Elbow-to-wrist link of a palletizing arm in a dusty hall; 40 a year. Datum: elbow axis is y, wrist axis parallel at x -1,220, z up; mm.

- Elbow motor on y -20, facing -y: flange 244 across corners, spigot 180 x 9, four M12 on 215; pinion bearing 80 x 16, seal 72.
- Elbow reducer carrier on y 25: pilot 253 x 6, twelve M16 on 220, four 16 dowels on 140. Its 284 case turns alongside.
- Wrist reducer case on y 50: bore 156 x 21, ten M10 on 180. Two M16x1.5 oil plugs.
- Hose rail on z 250, y 48: M10 at x 0, -60, -320, -380.
- Stop pin, 50 diameter, radius 200, y 40, at 36° and -124° plus 1.5°: 61 kN on 25 high M10 buffers.
- Cable clamps: M12 (-520, 96, 130); M8 (-940, 158, 120), (-255, -80, -56).
- Elbow motor's (A3) cables run inside the link: in from the +y side at x -650, z 80, out below at x -385 to -320, y -48.
- M8 gauge: radius 159, -30°, y 58.
- Load: 180 kg, 1.5 m from elbow; peak 12,250 N m.

The link carries 180 kg at its far end, and its own mass loads the elbow too, so it is aluminium. A hollow shape with two offset joints, at 40 a year, suits sand casting in A356 round one long core.

The body is a closed, rounded box with 10 mm walls, deepest near the elbow and slimmer toward the wrist. At x -480 it is 194 x 216 mm. There, 180 x 9.81 x 1.02 m = 1,800 N m gives about 4 MPa, taken as a rectangle, so stiffness matters more than strength. Two 64 mm holes let the core out.

The motor sinks into a round pocket that clears its flange corners by about 8 mm. On the other side a shroud leaves 7 mm round the turning case.

Aluminium creeps under screw heads, so the carrier screws' counterbores take washers. At 90 kN each, friction holds 12 x 90 x 0.15 x 0.11 = 17.8 kN m, and the dowels back it. Deep lugs stand behind both buffers.

The model, in build123d:

```python
"""Forearm."""

import math
from types import SimpleNamespace as Sizes
from build123d import *

FOREARM_LENGTH = 1220
A1_ANGLE, A2_ANGLE, A3_ANGLE = -90, -88, 83  # the controller's angles at home; A1 counts from the base's front (-y), and the link arm is upright at -90
RANGES = {"A1": (-185 - A1_ANGLE, 185 - A1_ANGLE), "A2": (-140 - A2_ANGLE, -5 - A2_ANGLE), "A3": (0 - A3_ANGLE, 160 - A3_ANGLE), "A5": (-125, 45), "A6": (-350, 350)}
STOCK = 3  # on cast faces that are machined
LEAD_IN = 1
EDGE_BREAK = 0.4
PITCH = {3: 0.5, 4: 0.7, 5: 0.8, 6: 1, 8: 1.25, 10: 1.5, 12: 1.75, 14: 2, 16: 2, 20: 2.5, 24: 3}  # ISO 261
CLEAR = {3: 3.4, 4: 4.5, 5: 5.5, 6: 6.6, 8: 9, 10: 11, 12: 13.5, 14: 15.5, 16: 17.5, 24: 26}  # ISO 273
HEAD = {3: 5.5, 4: 7, 5: 8.5, 6: 10, 8: 13, 10: 16, 12: 18, 14: 21, 16: 24}  # ISO 4762
WASHER = {10: (10.5, 20, 2), 16: (17, 30, 3)}  # ISO 7089, 300 HV
DOWEL = {10: 30, 16: 40}
MAIN = Sizes(name="Main", flange=190, corner=122, plate=16, length=280, spigot=180, recess=9, circle=215, screw=12, spline=32, shaft=46,
             bearing=(50, 80, 16), needles=(45, 55, 20), circlip=(47, 57, 2), groove=2.15, collar=6.5, seal=(55, 72, 8), cord=3, module=2,
             stator=164, rotor=110, stack=(40, 170), brake=(182, 226), resolver=(242, 264))
WRIST = Sizes(name="Wrist", flange=110, corner=68, plate=10, length=215, spigot=95, recess=7, circle=115, screw=8, spline=19, shaft=30,
              bearing=(30, 55, 13), needles=(32, 42, 20), circlip=(28.6, 35.6, 1.5), groove=1.6, collar=4, seal=(35, 47, 7), cord=2, module=1.5,
              stator=88, rotor=60, stack=(22, 124), brake=(130, 156), resolver=(180, 200))
R1 = Sizes(name="A1", motor=MAIN, seat=470, carrier=(120, 226), gear=(90, 115), face=135, flange=35, rim=240, body=200, hub=175, teeth=147, pins=24,
           case_bolts=(222, 18, 16), hub_bolts=(140, 12, 16), tube=(100, 110), tube_top=65, tube_seal=(110, 130, 12), skirt=83, steady=66, dowels=None)
R2 = Sizes(name="A2", motor=MAIN, seat=-40, carrier=(45, 195), gear=(196, 218), face=160, flange=22, rim=395 / 2, body=353 / 2, hub=315 / 2, teeth=72, pins=60,
           case_bolts=(187, 28, 12), hub_bolts=(108, 16, 16), tube=None, face_seal=80, dowels=None)
R3 = Sizes(name="A3", motor=MAIN, seat=-20, carrier=(45, 195), gear=(196, 218), face=140, flange=22, rim=325 / 2, body=284 / 2, hub=253 / 2, teeth=54, pins=66,
           case_bolts=(152, 24, 12), hub_bolts=(110, 16, 16), tube=None, face_seal=R2.face_seal, dowels=(70, 16))
R5 = Sizes(name="A5", motor=WRIST, seat=-32, carrier=(32, 101), gear=(104, 118), face=82, flange=18, rim=100, body=78, hub=70, teeth=40, pins=54,
           case_bolts=(90, 10, 10), hub_bolts=(61, 16, 10), tube=None, face_seal=56, dowels=(41, 10))
R6 = Sizes(name="A6", motor=WRIST, seat=-30, carrier=(123, 195), gear=(104, 118), face=165, flange=18, rim=128, body=106, hub=98, teeth=106, pins=16,
           case_bolts=(118, 10, 10), hub_bolts=(89, 8, 10), tube=(60, 65), tube_top=86, tube_seal=(65, 85, 10), skirt=18, steady=88, dowels=None)
SHROUD_GAP, HUB_PILOT = 7, 6  # cast room round a reducer; depth of the carrier's pilot
GAUGE_REACH = 17
GAUGE_WELL = 26
FOREARM = [(-1215, 60, 143, -84, 94, 3.5), (-1140, 57, 144, -68, 140, 3.5), (-1050, 35, 140, -42, 172, 3.5), (-880, -25, 115, -8, 196, 3.5),
           (-680, -85, 88, 2, 207, 3.5), (-480, -122, 72, -6, 210, 3.5), (-300, -140, 68, -30, 210, 3.6), (-150, -148, 68, -80, 210, 4),
           (0, -150, 68, -146, 210, 4.5), (150, -146, 68, -150, 208, 4.5)]  # x, y.., z..
FOREARM_WALL, FOREARM_PARTING, ELBOW_HUB, ELBOW_SIDE, ELBOW_POCKET, WRIST_HUB, WRIST_SIDE = 10, 60, 156, -158, 131, 106, 152
ELBOW_SHROUD = R3.body + SHROUD_GAP + 14  # the hub widens toward the reducer
FOREARM_CLAMPS = [(-520, 96, 130), (-940, 158, 120)]
STOP_PIN = 50
BUFFER, BUFFER_HEIGHT, LUG_MIDDLE, LUG_WIDTH = 50, 25, 40, 49
A3_STOP = (200, -54)
STOP_SPARE = 1.5
ADD, CUT, KEEP = Mode.ADD, Mode.SUBTRACT, Mode.INTERSECT
X, Y, Z = Vector(1, 0, 0), Vector(0, 1, 0), Vector(0, 0, 1)
STANDING = (Align.CENTER, Align.CENTER, Align.MIN)


def facing(normal, x=0, y=0, z=0, across=None):
    """A work plane that looks along normal."""
    return Plane((x, y, z), across or (Y if abs(normal.X) > 0.99 else X), normal)


def polar(radius, angle):
    return radius * math.cos(math.radians(angle)), radius * math.sin(math.radians(angle))


def circle_of(radius, count, start=0):
    return [polar(radius, start + 360 * k / count) for k in range(count)]


def grid(dx, dy):
    return [(x, y) for x in sorted({-dx / 2, dx / 2}) for y in sorted({-dy / 2, dy / 2})]


def outline(corners):
    """A sketch through corners (x, y) or (x, y, radius)."""
    with BuildSketch() as sketch:
        Polygon(*[c[:2] for c in corners], align=None)
        for x, y, radius in (c for c in corners if len(c) > 2):
            fillet(sketch.vertices().sort_by_distance((x, y, 0))[0], radius)
    return sketch.sketch


def oblong(xs, ys, radius=0):
    return outline([(x, y, radius) if radius else (x, y) for x, y in ((xs[0], ys[0]), (xs[1], ys[0]), (xs[1], ys[1]), (xs[0], ys[1]))])


def centred(size):
    return -size / 2, size / 2


def egg(a, b):
    """Two circles (x, y, radius) and their outer tangents."""
    way = math.degrees(math.atan2(b[1] - a[1], b[0] - a[0]))
    spread = math.degrees(math.acos((a[2] - b[2]) / math.dist(a[:2], b[:2])))
    on = lambda c, angle: Vector(c[:2]) + Vector(polar(c[2], way + angle))
    with BuildSketch() as sketch:
        with BuildLine():
            ThreePointArc(on(a, spread), on(a, 180), on(a, -spread))
            Line(on(a, -spread), on(b, -spread))
            ThreePointArc(on(b, -spread), on(b, 0), on(b, spread))
            Line(on(b, spread), on(a, spread))
        make_face()
    return sketch.sketch


def prism(sketch, span, plane=Plane.XY, mode=ADD, taper=0, edge=0):
    """Extrudes a sketch between two heights over a plane; edge rounds both rims."""
    solid = extrude(plane.offset(span[0]) * sketch, span[1] - span[0], dir=plane.z_dir, taper=taper, mode=Mode.PRIVATE).solid()
    if edge:
        rims = solid.edges().group_by(Axis(plane.origin, plane.z_dir))
        solid = solid.fillet(edge, rims[0] + rims[-1])
    add(solid, mode=mode)


def spun(profile, plane=Plane.XY, mode=ADD):
    """Revolves corners (radius, height) about the plane's normal."""
    revolve(plane.location * (Plane.XZ * outline(profile)), Axis(plane.origin, plane.z_dir), mode=mode)


def block(xs, ys, zs, mode=ADD):
    with Locations((xs[0], ys[0], zs[0])):
        Box(xs[1] - xs[0], ys[1] - ys[0], zs[1] - zs[0], align=Align.MIN, mode=mode)


def rounds(d, span, plane=Plane.XY, points=((0, 0),), mode=ADD):
    """Cylinders between two heights over a plane."""
    with Locations(*[plane.location * Pos(x, y, span[0]) for x, y in points]):
        Cylinder(d / 2, span[1] - span[0], align=STANDING, mode=mode)


def drilled(plane, points, d, depth, blind=False, seat=None, sink=0, ream=False, above=0):
    """Plain holes; seat: diameter and depth of a counterbore; sink: diameter of a countersink; above: metal over the plane."""
    return Sizes(kind="hole", plane=plane, points=points, d=d, depth=depth, blind=blind, seat=seat, sink=sink, ream=ream, above=above, tap=0)


def tapped(plane, points, size, depth, blind=True, pitch=None, above=0, sink=0):
    pitch = pitch or PITCH[size]
    holes = drilled(plane, points, round(size - pitch + 0.01, 1), depth + 2.5 * pitch * blind, blind, sink=sink, above=above)
    holes.tap, holes.pitch, holes.thread = size, pitch, depth
    return holes


def bored(plane, d, top, floor, cored=0, fit=False, at=(0, 0)):
    """A round seat or facing between two heights; cored: the diameter that is open before."""
    return Sizes(kind="bore", plane=plane, points=[at], d=d, top=top, floor=floor, cored=cored, fit=fit)


def pocketed(plane, width, height, top, floor=0, corner=12, at=(0, 0)):
    return Sizes(kind="pocket", plane=plane, points=[at], width=width, height=height, top=top, floor=floor, corner=corner)


def cutter(f):
    """The room that one feature takes out."""
    with BuildPart(mode=Mode.PRIVATE) as room:
        if f.kind == "pocket":
            prism(oblong(centred(f.width), centred(f.height), f.corner), (f.floor, f.top))
        elif f.kind == "bore":
            mouth = [(f.d / 2, f.top - LEAD_IN), (f.d / 2 + LEAD_IN, f.top)] if f.fit else [(f.d / 2, f.top)]
            spun([(0, f.floor), (f.d / 2, f.floor), *mouth, (0, f.top)])
        else:
            r = (f.tap or f.d) / 2
            mouth = [(r, f.above)]
            if f.seat:
                mouth = [(f.seat[0] / 2, f.above), (f.seat[0] / 2, -f.seat[1]), (r, -f.seat[1])]
            if f.sink:
                mouth = [(f.sink / 2, 0), (r, r - f.sink / 2)]
            step = [(r, -f.thread), (f.d / 2, -f.thread)] if f.tap and f.blind else []
            end = [(f.d / 2, -f.depth), (0, -f.depth - 0.3 * f.d)] if f.blind else [(r, -f.depth), (0, -f.depth)]
            spun([(0, f.above), *mouth, *step, *end])
    return room.part


def spots(f, height=0):
    """Where a feature's holes lie."""
    return [f.plane.location * Pos(x, y, height) for x, y in f.points]


def machine(features):
    rooms = [(cutter(f).solid(), spots(f)) for f in features.values()]
    add([room.moved(at) for room, places in rooms for at in places], mode=CUT)


def cast_section(x, y0, y1, z0, z1, fullness, mid, draft):
    """A rounded outline across x, widest at height mid, from where both halves lean in by the draft."""
    y, pull, edges = (y0 + y1) / 2, (8 * 2 ** (-1 / fullness) - 4) / 3, []
    for side, high, way in ((y1, z1, 1), (y0, z1, -1), (y0, z0, 1), (y1, z0, -1)):
        widest, crown = Vector(x, side, mid), Vector(x, y, high)
        corner = Vector(x, side + math.copysign(math.tan(math.radians(draft)) * abs(high - mid), y - side), high)
        edges.append(Edge.make_bezier(*[widest, widest + (corner - widest) * pull, crown + (corner - crown) * pull, crown][::way]))
    return Wire(edges)


def evened(rows, count=11):
    """Rows at even steps on curves through the given ones."""
    steps = [math.hypot(b[0] - a[0], max(abs(v - u) for u, v in zip(a[1:5], b[1:5]))) for a, b in zip(rows, rows[1:])]
    rates = [[(v - u) / h for u, v in zip(a, b)] for a, b, h in zip(rows, rows[1:], steps)]
    slopes = [rates[0], *([2 * p * q / (p + q) if p * q > 0 else 0 for p, q in zip(a, b)] for a, b in zip(rates, rates[1:])), rates[-1]]
    for i in range(count):
        s, k = i * sum(steps) / (count - 1), 0
        while k < len(steps) - 1 and s > steps[k]:
            s, k = s - steps[k], k + 1
        t, h = s / steps[k], steps[k]
        yield [(1 + 2 * t) * (1 - t) ** 2 * a + t * (1 - t) ** 2 * h * p + t * t * (3 - 2 * t) * b + t * t * (t - 1) * h * q for a, b, p, q in zip(rows[k], rows[k + 1], slopes[k], slopes[k + 1])]


def lofted(rows, plane=Plane.XY, mid=0, draft=2, wall=0):
    """A smooth body along the plane's x through rows (x, y from, to, z from, to, fullness); with wall, the room inside it."""
    rows = [(x, y0 + wall, y1 - wall, z0 + wall, z1 - wall, n) for x, y0, y1, z0, z1, n in rows]
    add(Solid.make_loft([plane * cast_section(*row, mid, draft) for row in evened(rows)]))


def case_points(r):
    return circle_of(*r.case_bolts[:2], 180 / r.case_bolts[1])


def hub_points(r):
    """Where a motor shares the wall, every fourth place is left to its screws."""
    return [p for k, p in enumerate(circle_of(*r.hub_bolts[:2], 15 * (r is R1))) if r.tube or k % 4 != 2]


def motor_seat(r, plane, wall):
    """Facing, spigot recess, bearing seats, seal seat and threads for a motor (IEC 60072 flange)."""
    m = r.motor
    cored, shoulder = (m.needles if r.tube else m.seal)[1] - 2 * STOCK, -m.recess - m.bearing[2]
    facing_cut = pocketed(plane, m.flange + 4, m.flange + 4, STOCK) if r.tube else bored(plane, 2 * m.corner + 4, STOCK, 0, cored)
    floor = shoulder - m.seal[2] - 6 if r.tube else -wall - HUB_PILOT
    return {f"{r.name} motor face": facing_cut,
            f"{r.name} motor spigot": bored(plane, m.spigot, 0, -m.recess, cored, fit=True),
            f"{r.name} pinion bearing seat": bored(plane, m.bearing[1], -m.recess, shoulder, cored, fit=True),
            f"{r.name} seal seat": bored(plane, m.seal[1], shoulder, floor, cored, fit=True),
            **({f"{r.name} needle bearing seat": bored(plane, m.needles[1], m.needles[2] + 4 - r.steady if r is R6 else floor, -r.steady, cored, fit=True)} if r.tube else {}),
            f"{r.name} motor screws": tapped(plane, circle_of(m.circle / 2, 4, 45), m.screw, 2.25 * m.screw)}


def dowel_holes(r, plane, spare=0):
    radius, d = r.dowels
    return drilled(plane, circle_of(radius, 4), d, DOWEL[d] / 2 + spare, blind=True, sink=d + 1)


def carrier_seat(r, plane):
    """The carrier's pilot behind a motor seat, and its screws, sunk under the motor's flange. In aluminium they bear on washers, and spring dowels back their friction."""
    size = r.hub_bolts[2]
    back = plane.offset(-r.carrier[0]).origin
    seat = (WASHER[size][1] + 1, size + 1 + WASHER[size][2]) if r.dowels else (HEAD[size] + 2, size + 1)
    return {f"{r.name} carrier screws": drilled(plane, hub_points(r), CLEAR[size], r.carrier[0] + HUB_PILOT, seat=seat, above=STOCK * bool(r.dowels)),
            f"{r.name} carrier pilot": bored(Plane(back, X, -plane.z_dir), 2 * r.hub, HUB_PILOT, 0, r.motor.seal[1], fit=True),
            **({f"{r.name} dowels": dowel_holes(r, Plane(back, plane.x_dir, -plane.z_dir), 1)} if r.dowels else {})}


def case_seat(r, plane, rim, depth):
    """Face, pilot bore and threads for a reducer's case."""
    size = r.case_bolts[2]
    return {f"{r.name} case face": bored(plane, 2 * rim, STOCK, 0, cored=2 * (r.body - STOCK)),
            f"{r.name} case pilot": bored(plane, 2 * r.body, 0, -depth, cored=2 * (r.body - STOCK), fit=True),
            f"{r.name} case screws": tapped(plane, case_points(r), size, {16: 29, 12: 22, 10: 20}[size])}


def oil_holes(plane, points, depth):
    return tapped(plane, points, 16, depth, blind=False, pitch=1.5)


def gauge_seat(centre, radius, angle):
    """Looks outward from an axis along y."""
    (x, z), (u, w) = polar(radius + GAUGE_REACH, angle), polar(1, angle)
    return facing(Vector(u, 0, w), centre[0] + x, centre[1], centre[2] + z, Y)


def buffer_planes(centre, radius, angles):
    """The faces of the two lugs between which a stop pin sweeps; angles: where the pin stands at the ends of the range."""
    planes = []
    for angle, side in zip(sorted(angles), (1, -1)):
        angle -= side * STOP_SPARE
        (x, z), (u, w) = polar(radius, angle), polar(1, angle + 90 * side)
        planes.append(facing(Vector(u, 0, w), centre[0] + x, LUG_MIDDLE, centre[1] + z, Y * -side).offset(-STOP_PIN / 2 - BUFFER_HEIGHT))
    return planes


def lug(plane, front=LUG_MIDDLE - LUG_WIDTH / 2):
    """Backs a buffer; front: the y at which it starts."""
    ends = sorted(plane.x_dir.Y * (y - LUG_MIDDLE) for y in (front, LUG_MIDDLE + LUG_WIDTH / 2))
    prism(outline([(-75, 0), (-75, -95), (-50, -95), (BUFFER / 2, -24, 14), (BUFFER / 2, 0)]), ends, Plane(plane.origin, plane.y_dir, plane.x_dir))


def rims(piece, plane):
    """The outlines of a piece's faces that lie in a plane."""
    return [face.outer_wire() for face in piece.faces().filter_by(plane) if abs(plane.to_local_coords(face.center()).Z) < 0.01]


LINK_FACE = R2.seat + R2.face
A3_MOTOR = facing(-Y, y=R3.seat, across=-X)
WRIST_AXIS, WRIST_FACE = facing(Y, -FOREARM_LENGTH), R5.seat + R5.face
FOREARM_LUGS = buffer_planes((0, 0), A3_STOP[0], [A3_STOP[1] + 90 - A3_ANGLE - q for q in RANGES["A3"]])
RAIL_SEAT, RAIL_BOLTS = facing(Z, 0, 48, 250), [(x, 0) for x in (0, -60, -320, -380)]
ELBOW_CLIP = facing(-Z, -255, -80, -56, Vector(polar(1, -35)))
A3_GAUGE = gauge_seat((0, 58, 0), R3.body, -30)
FOREARM_CUTS = {
    **motor_seat(R3, A3_MOTOR, R3.carrier[0]), **carrier_seat(R3, A3_MOTOR),
    **case_seat(R5, facing(-Y, -FOREARM_LENGTH, WRIST_FACE), WRIST_HUB + 3, R5.carrier[1] - R5.face + 2),
    "rail pads": pocketed(RAIL_SEAT, 460, 44, STOCK, at=(-190, 0)),
    "rail screws": tapped(RAIL_SEAT, RAIL_BOLTS, 10, 20),
    "oil holes": oil_holes(WRIST_AXIS.offset(WRIST_SIDE), grid(0, 90), 22),
    "A3 cartridge": tapped(A3_GAUGE, [(0, 0)], 8, 11, blind=False),
    "clip boss": tapped(ELBOW_CLIP, [(0, 0)], 8, 12),
    "clamp boss": tapped(facing(Y, *FOREARM_CLAMPS[0]), [(0, 0)], 12, 17),
    "wrist clip boss": tapped(facing(Y, *FOREARM_CLAMPS[1], Vector(polar(1, 22)[0], 0, polar(1, 22)[1])), [(0, 0)], 8, 12),
    **{f"buffer {k + 1}": tapped(plane, [(0, 0)], 10, 15) for k, plane in enumerate(FOREARM_LUGS)}}


def forearm_skin():
    with BuildPart() as skin:
        lofted(FOREARM, mid=FOREARM_PARTING)
        prism(outline([(52, 225), (142, 50), (0, -170), (200, -170), (200, 225)]), (-200, 200), Plane.XZ, CUT)
        shroud = LINK_FACE - R3.flange - 18
        spun([(0, ELBOW_SIDE), (ELBOW_HUB - 4, ELBOW_SIDE, 14), (ELBOW_SHROUD, shroud, 4), (0, shroud)], facing(Y, across=-Z))
        spun([(0, WRIST_FACE - STOCK), (WRIST_HUB, WRIST_FACE - STOCK), (WRIST_HUB, WRIST_SIDE, 26), (0, WRIST_SIDE)], WRIST_AXIS)
        for (a, _), (b, _) in zip(RAIL_BOLTS[::2], RAIL_BOLTS[1::2]):
            prism(oblong((b - 26, a + 26), centred(52), 20), (FOREARM_PARTING - RAIL_SEAT.origin.Z, STOCK), RAIL_SEAT, taper=2)
        for at in FOREARM_CLAMPS:
            rounds(50, (-70, 0), facing(Y, *at))
        rounds(28, (-40, 0), ELBOW_CLIP)
        for plane in FOREARM_LUGS:
            lug(plane)
    return skin.part


def forearm_hollows():
    with BuildPart() as room:
        lofted(FOREARM, mid=FOREARM_PARTING, wall=FOREARM_WALL)
        block((60 - FOREARM_LENGTH, 42), (-300, 300), (-300, 300), KEEP)
        rounds(2 * ELBOW_HUB - 2, centred(400), facing(Y), mode=CUT)
        rounds(2 * ELBOW_SHROUD - 2, (R3.seat + R3.carrier[0] - FOREARM_WALL, 200), facing(Y), mode=CUT)
        rounds(2 * WRIST_HUB - 2, centred(400), facing(Y, -FOREARM_LENGTH, across=-X), mode=CUT)
        rounds(64, (10, 95), facing(Y, -260, 0, FOREARM_PARTING + 20))  # core holes
        rounds(64, (40, 110), facing(Y, -650, 0, FOREARM_PARTING + 20))
        prism(egg((-385, -48, 22), (-320, -48, 22)), (-45, 30))  # way out for the A3 cables
        spun([(0, STOCK), (ELBOW_POCKET - 1, STOCK, 4), (ELBOW_POCKET + 2, 150), (0, 150)], A3_MOTOR)
        rounds(2 * (R3.body + SHROUD_GAP), (R3.seat + R3.carrier[0] + HUB_PILOT, 90), facing(Y))
        rounds(GAUGE_WELL, (0, 30), A3_GAUGE)
        pilot = WRIST_FACE - FOREARM_CUTS["A5 case pilot"].floor - 1
        spun([(0, WRIST_FACE - 10), (R5.body - STOCK, WRIST_FACE - 10), (R5.body - STOCK, pilot), (R5.body + 1, pilot), (R5.body + 1, WRIST_SIDE - 22, 12), (0, WRIST_SIDE - 22)], WRIST_AXIS)
    return room.part


skin = forearm_skin()
hollows = forearm_hollows()
features = FOREARM_CUTS
open_seat = "A5 case face"

with BuildPart() as part:
    add(skin)
    add(hollows, mode=CUT)
    machine(features)
    if open_seat:
        chamfer([edge for rim in rims(part.part, features[open_seat].plane) for edge in rim.edges()], EDGE_BREAK)

result = part.part
```
